Two rails join the front and rear hubs of a drone. This is the left one, which also brings in the battery's current. 200 a year.

Datum: the rail's centre; y to the rear, z up. Left is meant as seen from the front, so the outer side faces -x.

- The hubs' faces are at y = ±245. From each a tongue 27.45 wide, 39.75 high and 62 mm long points inward, with cross holes for M4 at y = ±229, z = ±15.5.
- Leg sockets sit underneath, each on two M5 screws that go up into the tongue, at y = ±191.5 and ±238.5.
- A cross member is held on the inner side by M4 screws at y = 91, z = ±15.5, beyond the tongues. Their 6 mm distance sleeves go in from outside.
- A power socket hangs on the outer side by M3 screws at y = 121 and 179, z = 0.
- Its two cables enter from below at y = 104 and 128, in grommets for 16 mm holes.
- Vertical bending: 221 N m at the middle, 187 N m at y = 104, underside in tension.
- Outdoor use, in spray.

The tongues want a hollow section and the cables a duct, so one box tube does both: 31.75 × 44.45 mm with 2 mm walls, in 6061-T6. It is sawn to 490 mm, drilled in a jig and anodised. The tongues have 0.3 mm of play across and 0.7 mm in height, so the raw bore needs no machining.

The full section sees 62 MPa at the middle. The weakest place is the first cable hole, which takes 16 mm out of the underside: 187 N m there gives 74 MPa. Even three times that at the hole's edge stays below the yield of about 276 MPa.

At y = 91 the tube is empty, and a through bolt would squeeze it. There the outer wall has 6.1 mm holes, so that each distance sleeve passes in and bears on the inner wall, which has 4.2 mm holes. The socket's 5 mm holes take rivet nuts, because nobody can reach behind that wall with a spanner.

CAD program (CadQuery, mm):

```python
"""Left rail. Also carries the battery socket and lets its leads in."""

import cadquery as cq

CLEAR = {3: 3.4, 4: 4.5, 5: 5.5, 6: 6.6}
BLOCK = 44.45  # height of the rail
RAIL_W = 31.75
RAIL_WALL = 2
RAIL_END = 245
RAIL_BOLT_Z = 15.5
MEMBER_BOLT = 16
BAY_Y = 107  # rear face of the middle cross member
PLUG_Y = 150
PLUG_SCREW = 29
CRUSH_TUBE = (4.2, 6, 30)
RIVET_NUT = (5, 0.8)
RAIL_GROMMET_Y, RAIL_GROMMET = (104, 128), (16, 13, 20)  # one for each main lead: hole, bore, flange
LEG_Y = 215
SOCKET_SCREW = 23.5
SIDES = (-1, 1)

RAIL_BOLTS = [(y, side * RAIL_BOLT_Z) for y in (MEMBER_BOLT - RAIL_END, RAIL_END - MEMBER_BOLT) for side in SIDES]
BAY_BOLTS = [(BAY_Y - MEMBER_BOLT, side * RAIL_BOLT_Z) for side in SIDES]  # where the rail is hollow


def drilled(plane, points, d, length):
    """Holes through length, centred on the points of the plane."""
    return plane.pushPoints(points).circle(d / 2).extrude(length / 2, both=True)


middle = cq.Workplane("YZ")
outside = cq.Workplane("YZ", origin=(-RAIL_W / 2, 0, 0))
bottom = cq.Workplane("XY", origin=(0, 0, -BLOCK / 2))

rail = (
    cq.Workplane("XZ")
    .rect(RAIL_W, BLOCK)
    .rect(RAIL_W - 2 * RAIL_WALL, BLOCK - 2 * RAIL_WALL)
    .extrude(RAIL_END, both=True)
    .cut(drilled(middle, RAIL_BOLTS + BAY_BOLTS, 4.2, 2 * RAIL_W))
    .cut(drilled(outside, BAY_BOLTS, CRUSH_TUBE[1] + 0.1, 10))
    .cut(drilled(bottom, [(0, end * LEG_Y + side * SOCKET_SCREW) for end in SIDES for side in SIDES], CLEAR[5], 10))
    .cut(drilled(bottom, [(0, y) for y in RAIL_GROMMET_Y], RAIL_GROMMET[0], 10))
    .cut(drilled(outside, [(PLUG_Y + side * PLUG_SCREW, 0) for side in SIDES], RIVET_NUT[0], 10))
)

result = rail
```
